- Sits between a load cell and its seat plate, one at each end of the cell: 4,000 a year.
- Cell: 38 mm wide, with four M6 threads on 25 mm (across) x 19 mm (along). The pattern's centre is 15.5 mm from the cell's end face.
- The cell's flexing part begins 36 mm from that end face. The seat plate reaches 38.5 mm from it, and must never touch the flexing part, which moves up to 0.6 mm.
- Countersunk screws in the seat plate do the centring.
- Worst moment through the joint: 105 N·m, along the cell.
- Damp, with detergents.

The seat plate runs 2.5 mm under the flexing part, so the cell has to be lifted. A 2.5 mm plate gives four times the 0.6 mm movement, and some room for dirt.

Along the cell it is 31 mm long: flush with the end face, symmetrical about the screws, and ending 5 mm before the flexing part. Across, it takes the cell's full 38 mm. On that face, less its holes, 105 N·m presses with about 20 MPa at the edges, which is easy for 304 stainless.

The holes are plain 6.6 mm clearance, because the countersinks locate the cell and a second fit would fight them. It is laser-cut from sheet, then tumbled, since a burr would tilt the cell.

The part in CadQuery (millimetres):

```python
"""Spacer."""

import cadquery as cq

THICK = 2.5
CLEAR = {4: 4.5, 6: 6.6}  # clearance holes
CELL_W = 38
BOLT_PITCH = (25, 19)
SPACER_L = 31

result = (
    cq.Workplane("XY")
    .box(CELL_W, SPACER_L, THICK, centered=(True, True, False))
    .edges("|Z")
    .fillet(2)
    .faces(">Z")
    .workplane(origin=(0, 0, THICK))
    .rarray(BOLT_PITCH[0], BOLT_PITCH[1], 2, 2)
    .hole(CLEAR[6])
)
```
